Carries heat from a shaker platform (99 x 70, 100 °C) to a microplate, and holds the carrier's latch. Datum: centre of the platform's top.
- Plate 127.76 x 85.48 stands at z 13.8 if flat-bottomed. Round wells stand in the cups of a 6 mm adapter, 110 x 74, which lies at z 13.8 and holds the plate at z 14. Spills must not pass through. A plastic wall that users grip stands at x ±71.5.
- Two fixed hooks, M3, seat z 2.3, at (-55.8, ±24).
- Latch slide, 3 thick, moves in x between z 2.3 and 5.6, outside y ±30 and to the right of x 48, where it stops. Its guides: M3, seat z 5.6, at (-56, -37.2) and (58.5, ±11).
- Two 7 mm springs at y ±43.5, z 3.8, x 17.5 to 48, 34 N each. A 3 mm wide tongue of the slide runs through each and out past x 48.
- Seat z 11.6 for a seal round the floor, for housing screws (M3) at (-49, -52), (-12, -50.3), (28, -50.3), (±60, 54.5), (0, 54.5), and for clips, M3, at (58.6, -26), (±54, 37.4).
- The adapter's two 3 mm dowels, which stand out 2.5 below it, at (-0.3 ±36, -0.4), loose.

Heat and latch forces meet in this piece, so I mill it from 6061 plate in two set-ups and anodise it.

The heat face is 96 x 60 mm, 83% of the platform, with no holes. Its right side at x 48 is the slide's stop. A step to the left seats the hooks.

Above it a 6 mm flange carries the seal and the housing. Ears reach out to the front screws and under the right clip, so the flange can stay back from the housing's walls elsewhere. The floor stands 2.2 mm above the flange, with a bay for each clip's foot.

Every hole under the floor is blind. The guides' threads are 6.5 mm deep and leave 1.7 mm of metal.

Two forks at x 48 take the springs' thrust, and their 3.6 mm slots pass the tongues. Pockets 2 mm deep clear the springs' tops. Dowel holes are 3.4 mm, which leaves the dowels 0.2 mm each way.

CAD program (FreeCAD, mm):

```python
"""Thermal block. Origin in the middle of the heat face."""

from math import radians, sin, tan

import FreeCAD as App
import Part
from FreeCAD import Vector

PLATE_L = 127.76
PLATE_W = 85.48
PLATE_H = 41
PLATE_FLANGE = 2.41
WELL_WALL = 0.6
WELL_DEPTH = 38.6
NEST_L, NEST_W, FLOOR_Z = 128.4, 86.2, 24  # SBS nest, between the housing's ribs
BOSSES = [(-49, -52), (-12, -50.3), (28, -50.3), (-60, 54.5), (0, 54.5), (60, 54.5)]  # housing screws
FLANGE_L, FLANGE_FRONT, FLANGE_REAR, FLANGE_T, FLANGE_R, SEAT_Z = 135, -47.5, 58, 6, 3, 21.8
EAR_W, EAR_EDGE, EAR_R, CLIP_EAR_W, CLIP_EAR_H = 9, 2.8, 6.5, 21, 3
PAD_L, PAD_W, PAD_R = 127.8, 85.6, 2  # nest floor
FACE_L, FACE_W, FACE_R, FACE_Z = 96, 60, 3, 10.2  # heat face; every _Z is a height above the underside of the carrier's housing
STEP_L = 14  # seat of the hooks, here called noses
FORK_L, FORK_W, FORK_SLOT, FORK_Z = 6, 8, 3.6, 10.5  # two forks seat the thrust springs, and pass their tongues
POCKET_W, POCKET_DEPTH, POCKET_R, BAY_L, BAY_W, CUTTER_R = 9.4, 2, 1.6, 16, 13, 3.1
M3 = 3
M3_CLEAR = 3.4
TAP_DEPTH = 6.5
CLIP_TAP_DEPTH = 4.4
ADAPTER_T = 6
CUP_D = 8
DOWEL_D = 3
DOWEL_X = 36
PLATFORM_L = 99
HOOK = 1.2
SLIDE_T = 3
SLIDE_PLAY = 0.3
GUIDES = [(-56, -37.2, 0.2), (58.5, -11, 0.2), (58.5, 11, 0.6)]  # bronze bushes, and their play in the slide's slots: the last only holds it up
HEAD_Y = 24
HEAD_D = 15
THRUST_Y, THRUST_ROOM = 43.5, 30.5  # room between a spring's seats, with the slide on its stop
CLIP_T = 0.35
CLIP_R = 1.6
CLIP_H = 22.2
CLIP_RIGHT_Y, CLIP_REAR_X = -26, 54  # one on the right, two at the rear
CLIP_FOOT = 9.5
CLIP_TAIL = 3.5
CLIP_LEG = 14
CLIP_LEAN = 5
CLIP_KNEE = 20
CLIP_BITE = 0.2
FLANGE_Z = SEAT_Z - FLANGE_T
BUSH_H = SLIDE_T + SLIDE_PLAY
SLIDE_Z = FLANGE_Z - BUSH_H
FACE_H, BLOCK_H = FLANGE_Z - FACE_Z, FLOOR_Z - FACE_Z
NOSE_X = HOOK - (PLATFORM_L + HEAD_D) / 2
THRUST_X1 = FACE_L / 2
PLATE_X, PLATE_Y = (PLATE_L - NEST_L) / 2, (PLATE_W - NEST_W) / 2  # pushed against the housing's left and front ribs
PLATE_Z = FLOOR_Z + ADAPTER_T - CUP_D / 2 - (PLATE_H - WELL_DEPTH - WELL_WALL)  # the wells bear in the cups before the skirt lands
CLIP_DROP = CLIP_H - CLIP_R - CLIP_T - CLIP_LEG - (PLATE_Z + PLATE_FLANGE - SEAT_Z)  # from the knee to the flange's top edge
CLIP_REACH = CLIP_FOOT - 2 * (CLIP_R + CLIP_T) - CLIP_LEG * sin(radians(CLIP_LEAN)) + CLIP_DROP * tan(radians(CLIP_KNEE - CLIP_LEAN)) + CLIP_BITE  # from the screw to the flange
CLIP_PLACES = [App.Placement(Vector(x, y, 0), App.Rotation(Vector(0, 0, 1), angle)) for x, y, angle in (
    (PLATE_X + PLATE_L / 2 - CLIP_REACH, CLIP_RIGHT_Y, 0),
    (CLIP_REAR_X, PLATE_Y + PLATE_W / 2 - CLIP_REACH, 90),
    (-CLIP_REAR_X, PLATE_Y + PLATE_W / 2 - CLIP_REACH, 90))]
CLIP_SCREWS = [(place.Base.x, place.Base.y) for place in CLIP_PLACES]
BUSHES = [(x, y) for x, y, _ in GUIDES]
NOSES = [(NOSE_X, y) for y in (-HEAD_Y, HEAD_Y)]
DOWELS = [(PLATE_X + x, PLATE_Y) for x in (-DOWEL_X, DOWEL_X)]


def upright_edges(shape):
    return [e for e in shape.Edges if abs(e.Vertexes[0].Z - e.Vertexes[-1].Z) > 0.01]


def rounded_box(length, width, height, radius, corner):
    """A box from its low corner, with rounded upright edges."""
    box = Part.makeBox(length, width, height, corner)
    return box.makeFillet(radius, upright_edges(box))


def is_flange_corner(edge):
    p = edge.CenterOfMass
    return abs(abs(p.x) - FLANGE_L / 2) < 0.01 and min(abs(p.y - FLANGE_FRONT), abs(p.y - FLANGE_REAR)) < 0.01


def make_flange():
    """The flange, with ears for the front screws and under the right clip."""
    right = FLANGE_L / 2
    points = [(-right, FLANGE_FRONT)]
    for x, y in BOSSES:
        if y < 0:
            reach = FLANGE_FRONT - y + EAR_EDGE
            half = EAR_W / 2
            points += [(x - half - reach, FLANGE_FRONT), (x - half, FLANGE_FRONT - reach),
                       (x + half, FLANGE_FRONT - reach), (x + half + reach, FLANGE_FRONT)]
    half = CLIP_EAR_W / 2
    run = CLIP_EAR_H / tan(radians(30))
    points += [(right, FLANGE_FRONT),
               (right, CLIP_RIGHT_Y - half - run), (right + CLIP_EAR_H, CLIP_RIGHT_Y - half),
               (right + CLIP_EAR_H, CLIP_RIGHT_Y + half), (right, CLIP_RIGHT_Y + half + run),
               (right, FLANGE_REAR), (-right, FLANGE_REAR)]
    outline = Part.makePolygon([Vector(x, y, FACE_H) for x, y in points + points[:1]])
    flange = Part.Face(outline).extrude(Vector(0, 0, FLANGE_T))
    flange = flange.makeFillet(EAR_R, [e for e in upright_edges(flange) if not is_flange_corner(e)])
    return flange.makeFillet(FLANGE_R, [e for e in upright_edges(flange) if is_flange_corner(e)])


seat, step = SEAT_Z - FACE_Z, SLIDE_Z - FACE_Z
forks = [(THRUST_X1, y) for y in (-THRUST_Y, THRUST_Y)]

face = rounded_box(FACE_L, FACE_W, step, FACE_R, Vector(-FACE_L / 2, -FACE_W / 2, 0))
nose_seat = rounded_box(FACE_L + STEP_L, FACE_W, BUSH_H, FACE_R, Vector(-FACE_L / 2 - STEP_L, -FACE_W / 2, step))

# nest floor, with a bay for each clip's foot
pad = rounded_box(PAD_L, PAD_W, FLOOR_Z - SEAT_Z, PAD_R, Vector(-PAD_L / 2, -PAD_W / 2, seat))
bay = rounded_box(BAY_L, BAY_W, FLOOR_Z - SEAT_Z, CUTTER_R, Vector(-CLIP_TAIL - 1, -BAY_W / 2, seat))
for place in CLIP_PLACES:
    pad = pad.cut(bay.transformed(place.toMatrix()))

# forks and pockets for the thrust springs
tines, cutters = [], []
tine_w = (FORK_W - FORK_SLOT) / 2
for x, y in forks:
    for tine_y in (y - FORK_W / 2, y + FORK_SLOT / 2):
        tines.append(Part.makeBox(FORK_L, tine_w, FLANGE_Z - FORK_Z, Vector(x, tine_y, FORK_Z - FACE_Z)))
    pocket_l = THRUST_ROOM + POCKET_R
    cutters.append(rounded_box(pocket_l, POCKET_W, POCKET_DEPTH, POCKET_R, Vector(x - pocket_l, y - POCKET_W / 2, FACE_H)))

for places, d, foot, top in ((BOSSES, M3_CLEAR, 0, seat), (BUSHES, M3, 0, FACE_H + TAP_DEPTH), (NOSES, M3, 0, step + TAP_DEPTH),
                             (CLIP_SCREWS, M3, seat - CLIP_TAP_DEPTH, seat), (DOWELS, M3_CLEAR, BLOCK_H - DOWEL_D, BLOCK_H)):
    for x, y in places:
        cutters.append(Part.makeCylinder(d / 2, top - foot, Vector(x, y, foot)))

block = face.multiFuse([nose_seat, make_flange(), pad] + tines).removeSplitter()
for cutter in cutters:
    block = block.cut(cutter)

result = block.removeSplitter()
Part.show(result)
```
